Housing for a servo throttle unit on an ATV handlebar, outdoors in sun, dust and rain; 300 a year. Datum, mm: x from the clamp's face, y from the front, z from the bottom.
Clamp foot: 28 x 30 at y/z 21/44.5, its sides flaring to 29.6 in y at x 0; M5 threads ±9 in z.
Lid: 80 x 76, at x 46.6; M3 screws 6.4 from each side; foam squeezed to 1.
Servo cradle: on x 8, y 13.4–50.5, z 7–73.6, only to z 57 behind y 36.5; slides 8.5 forward into place; M3 screws at y/z 19/11.5, 46/11.5, 46/52, 29.5/69.6.
Horn hub: 14.5 across, in front at x/z 22/56; foam 22 x 28, centred at z 53, squeezed to 1.9 against the servo at y 3.4.
Sockets: M8 on top at x/y 27/54; M12 in back at x/z 22/38. Breather in back at x/z 14/58.
Load: 150 N along z on the far corner.

The clamp's wall carries the load, so I print the box in ASA on that face, open side up, with the layers parallel to the wall. ASA also stands sun. Walls are 3 mm, thickened to 8 mm at the clamp and cradle, with a seat 1 mm deep for the foot. Holes of 8 mm take brass sleeves, so that the M5 preload doesn't rest on plastic.

A nest 1.2 mm deep holds the cradle after it has slid forward. The cradle reaches z 73.6, past the end wall's inner face at 73, so that wall has a recess 0.8 mm deep with a sloping roof. The corner posts for the lid screws have undersides at 45 degrees. Both shapes print without support.

The hub's opening is 16.5 mm, 1 mm clear all round. The foam's seat is sunk to y 1.5, which leaves the 1.9 mm it needs. A rebate 1 mm deep inside a 1.2 mm rim takes the lid's foam.

The part in CadQuery (millimetres):

```python
"""Box."""

from math import cos, radians, sin
import cadquery as cq

BOX_HEIGHT = 49  # along x, with the lid
BOX_DEPTH = 80
BOX_LENGTH = 76
BOX_CHAMFER = 3
WALL = 3
LID_RIM = 2.4
RIM_X = BOX_HEIGHT - LID_RIM
MID_Y, MID_Z = BOX_DEPTH / 2, BOX_LENGTH / 2
SLIDE_GAP = 0.3  # a side, between printed pieces
FENCE = 1.2  # the rim outside the gasket
GASKET_ROOM = 1  # what the lid squeezes it to
LID_UNDER_X = RIM_X - GASKET_ROOM
LID_SCREW_INSET, CORNER_POST_R = 6.4, 5
INSERT_D = 4
INSERT_HOLE_DEPTH = 6.4
SHAFT_X, SHAFT_Z = 22, 56
HUB_OPENING_D = 16.5
HUB_SEAL = 22
HUB_SEAL_R = 5
HUB_SEAL_STRETCH = 6  # the hub's foam and the hole in it are so much longer than wide, to pass round the servo's gear hump
HUB_SEAL_Z = SHAFT_Z - HUB_SEAL_STRETCH / 2
HUB_SEAL_ROOM = 1.9
MARK_REACH, MARK_WIDTH, MARK_ANGLE, MARK_DEPTH = 18, 7, 10, 0.3  # the shallow recess beside the opening
CLAMP_Y, CLAMP_Z = 21, 44.5
SEAT_DEPTH = 1  # the pocket that locates the clamp's foot
FLOOR_X = 8  # the thick wall under the clamp and the cradle
MOUNT_PITCH = 18
SLEEVE = (5.5, 8, 6)  # a brass sleeve round each M5 mounting screw takes its preload off the plastic: bore, outside, length
WASHER_X, WASHER_POCKET_D = SEAT_DEPTH + SLEEVE[2], 16
VENT_AT, VENT_HOLE_D = (14, 58), 3  # x, z of the breather in the back
SERVO_WIDTH = 20
SERVO_UP = 10
SERVO_COLLAR_HIGH = 1.6
SPLINE_HIGH = 3.8
SPLINE_TOP = SERVO_UP + SERVO_COLLAR_HIGH + SPLINE_HIGH
HORN_FRONT_Y = -4.5
HUB_T = 6
SOCKET_DEPTH = 3.5
HUB_BACK_Y = HORN_FRONT_Y + HUB_T
EARS_Y = HUB_BACK_Y - SOCKET_DEPTH + SPLINE_TOP
HUB_SEAL_Y = EARS_Y - SERVO_UP - HUB_SEAL_ROOM
NEST_DEPTH, NEST_RIM, NEST_GAP = 1.2, 2.5, 0.2  # the cradle drops into a nest in the box
EAR_RECESS, EAR_RECESS_Y = 0.8, 8  # in the end wall, for the servo's upper ear, its screws and its leg: the depth, and where it begins
LEG_TOP_X = SHAFT_X + SERVO_WIDTH / 2
CRADLE_Z = (7, BOX_LENGTH - WALL + EAR_RECESS - NEST_GAP)
CRADLE_BACK_Y, CRADLE_R = 50.5, 3
CRADLE_STEP = (36.5, 57)  # y, z: the plate is cut back to pass the stop socket
CRADLE_SCREWS = [(19, 11.5), (46, 11.5), (46, 52)]  # y, z
CRADLE_STOPS_Z, CRADLE_STOP_WIDTH, CRADLE_STOP_HIGH = (11.5, 71), 6, 2.4  # they set the squeeze of the hub's seal
CRADLE_SLIDE = 8.5  # it is lowered so far behind its place, and slid forward
BUTTRESS_SCREW = (29.5, 69.6)  # y, z
FLOOR_POCKET, FLOOR_POCKET_AT = (10, 30), (42.5, 32)  # in y and z; it lightens the cradle and the thick wall
CLAMP_WIDTH = 30
FOOT_WIDTH = 28
STOP_X, STOP_Y = 27, 54  # the stop device's socket, under its rubber cap
JACK_NECK = 8
JACK_FLATS = 7.3
POWER_X, POWER_Z = 22, MID_Z  # the socket for the battery and ignition lead, in the back
M12_THREAD = 12
M12_FLAT = 11.3
PANEL_PLAY = 0.4  # of a socket or seal in its place


def across(x):
    """A plane parallel to the lid; its sketches read (y, z)."""
    return cq.Workplane("YZ", origin=(x, 0, 0))


def front(y):
    """A plane parallel to the front; its sketches read (x, z), and its normal points to -y."""
    return cq.Workplane("XZ", origin=(0, y, 0))


def lid_screw_places():
    return [(y, z) for y in (LID_SCREW_INSET, BOX_DEPTH - LID_SCREW_INSET) for z in (LID_SCREW_INSET, BOX_LENGTH - LID_SCREW_INSET)]


def cradle_insert_places():
    return [*CRADLE_SCREWS, BUTTRESS_SCREW]


def mount_places():
    return [(CLAMP_Y, CLAMP_Z + side * MOUNT_PITCH / 2) for side in (-1, 1)]


def box_outline(inset, x, height):
    """The box's section, drawn in by inset, about its middle, and extruded from x."""
    return (
        across(x)
        .center(MID_Y, MID_Z)
        .rect(BOX_DEPTH - 2 * inset, BOX_LENGTH - 2 * inset)
        .extrude(height)
        .edges("|X")
        .chamfer(BOX_CHAMFER - inset * (2 - 2 ** 0.5))
    )


def corner_posts():
    """Each carries a lid screw; its underside slopes into the corner, so that it prints without support."""
    reach = LID_SCREW_INSET + CORNER_POST_R
    slope = cq.Plane(
        origin=(LID_UNDER_X - 1.5 * INSERT_HOLE_DEPTH, LID_SCREW_INSET, LID_SCREW_INSET),
        xDir=(0, 1, -1),
        normal=(2 ** 0.5, -1, -1),
    )
    below = cq.Workplane(slope).rect(4 * reach, 4 * reach).extrude(-4 * reach)
    return (
        across(LID_UNDER_X)
        .moveTo(WALL, WALL)
        .rect(reach - WALL, reach - WALL, centered=False)
        .extrude(-3 * INSERT_HOLE_DEPTH)
        .edges("|X and >Y and >Z")
        .fillet(CORNER_POST_R)
        .cut(below)
        .mirror("XZ", (0, MID_Y, 0), union=True)
        .mirror("XY", (0, 0, MID_Z), union=True)
    )


def cradle_nest():
    """The cradle's outline with a gap round it, open to the front wall."""
    bottom, top = CRADLE_Z[0] - NEST_GAP, CRADLE_Z[1] + NEST_GAP
    back = CRADLE_BACK_Y + NEST_GAP
    step_y, step_z = CRADLE_STEP[0] + NEST_GAP, CRADLE_STEP[1] + NEST_GAP
    nest = (
        across(FLOOR_X)
        .polyline([(WALL, bottom), (back, bottom), (back, step_z), (step_y, step_z), (step_y, top), (WALL, top)])
        .close()
        .extrude(NEST_DEPTH)
    )
    outer, inner = CRADLE_R + NEST_GAP, CRADLE_R - NEST_GAP
    for y, z, r in ((back, bottom, outer), (back, step_z, outer), (step_y, step_z, inner), (step_y, top, outer)):
        corner = cq.selectors.NearestToPointSelector((FLOOR_X + NEST_DEPTH / 2, y, z))
        nest = nest.edges(corner).fillet(r)
    return nest


box = (
    cq.Workplane("XY")
    .box(RIM_X, BOX_DEPTH, BOX_LENGTH, centered=False)
    .edges("|X or <X")
    .chamfer(BOX_CHAMFER)
)
box = box.cut(box_outline(WALL, WALL, RIM_X))
box = box.cut(box_outline(FENCE, RIM_X, -GASKET_ROOM))  # rebate for the gasket
box = box.union(corner_posts())

# thick wall under the clamp, with a nest and two stops for the cradle
for width, length in (
    (CRADLE_STEP[0] + NEST_RIM - WALL, BOX_LENGTH - 2 * WALL),
    (CRADLE_BACK_Y + NEST_RIM - WALL, CRADLE_STEP[1] + NEST_RIM - WALL),
):
    box = box.union(
        across(WALL).moveTo(WALL, WALL).rect(width, length, centered=False).extrude(FLOOR_X + NEST_DEPTH - WALL)
    )
box = box.cut(cradle_nest())
low, high, end = FLOOR_X + NEST_DEPTH, LEG_TOP_X + NEST_DEPTH + NEST_GAP + SLIDE_GAP, BOX_LENGTH - WALL
box = box.cut(  # the ear's recess runs on behind the cradle as far as it slides, and its roof slopes, so that it prints
    front(EAR_RECESS_Y)
    .polyline([(low, end), (high + EAR_RECESS, end), (high, end + EAR_RECESS), (low, end + EAR_RECESS)])
    .close()
    .extrude(EAR_RECESS_Y - CRADLE_STEP[0] - CRADLE_SLIDE - SLIDE_GAP)
)
box = box.union(
    across(FLOOR_X)
    .pushPoints([((WALL + EARS_Y) / 2, z) for z in CRADLE_STOPS_Z])
    .rect(EARS_Y - WALL, CRADLE_STOP_WIDTH)
    .extrude(CRADLE_STOP_HIGH)
)
box = box.cut(
    across(FLOOR_X)
    .center(*FLOOR_POCKET_AT)
    .rect(*FLOOR_POCKET)
    .extrude(WALL - FLOOR_X)
    .edges("|X")
    .fillet(CRADLE_R)
)

# the clamp's seat, and a hole for each sleeve under a pocket for its washer
box = box.cut(
    across(0)
    .center(CLAMP_Y, CLAMP_Z)
    .rect(FOOT_WIDTH + 2 * SEAT_DEPTH, CLAMP_WIDTH + 2 * SLIDE_GAP)
    .extrude(SEAT_DEPTH)
)
box = (
    box.copyWorkplane(across(FLOOR_X))
    .pushPoints(mount_places())
    .cboreHole(SLEEVE[1], WASHER_POCKET_D, FLOOR_X - WASHER_X, FLOOR_X)
)

# heat-set inserts
for x, places in ((LID_UNDER_X, lid_screw_places()), (FLOOR_X, cradle_insert_places())):
    box = box.cut(across(x).pushPoints(places).circle(INSERT_D / 2).extrude(-INSERT_HOLE_DEPTH))

# opening for the horn's hub, and the shallow recess beside it
box = box.cut(front(0).center(SHAFT_X, SHAFT_Z).circle(HUB_OPENING_D / 2).extrude(-WALL))
box = box.cut(
    front(0)
    .center(SHAFT_X - MARK_REACH / 2 * sin(radians(MARK_ANGLE)), SHAFT_Z - MARK_REACH / 2 * cos(radians(MARK_ANGLE)))
    .slot2D(MARK_REACH + MARK_WIDTH, MARK_WIDTH, 90 - MARK_ANGLE)
    .extrude(-MARK_DEPTH)
)
depth = WALL - HUB_SEAL_Y
seal_seat = (
    cq.Sketch()
    .rect(HUB_SEAL + PANEL_PLAY + 2 * depth, HUB_SEAL + HUB_SEAL_STRETCH + PANEL_PLAY + 2 * depth)
    .vertices()
    .fillet(HUB_SEAL_R + depth)
    .reset()
)
box = box.cut(  # seat of the hub's seal, with sides of 45 degrees
    front(WALL).center(SHAFT_X, HUB_SEAL_Z).placeSketch(seal_seat).extrude(depth, taper=45)
)

# the stop socket's hole with its two flats, the battery socket's with one, and the breather
stop_plane = cq.Workplane("XY", origin=(STOP_X, STOP_Y, BOX_LENGTH))
stop_flats = stop_plane.rect(JACK_FLATS + PANEL_PLAY, 2 * JACK_NECK).extrude(-WALL)
stop_plane = cq.Workplane("XY", origin=(STOP_X, STOP_Y, BOX_LENGTH))
box = box.cut(stop_plane.circle((JACK_NECK + PANEL_PLAY) / 2).extrude(-WALL).intersect(stop_flats))
power_flat = (
    front(BOX_DEPTH)
    .moveTo(POWER_X + M12_FLAT + (PANEL_PLAY - M12_THREAD) / 2, POWER_Z - M12_THREAD / 2)
    .rect(M12_THREAD, M12_THREAD, centered=False)
    .extrude(WALL)
)
box = box.cut(
    front(BOX_DEPTH)
    .center(POWER_X, POWER_Z)
    .circle((M12_THREAD + PANEL_PLAY) / 2)
    .extrude(WALL)
    .cut(power_flat)
)
box = box.cut(front(BOX_DEPTH).center(*VENT_AT).circle(VENT_HOLE_D / 2).extrude(WALL))

result = box
```
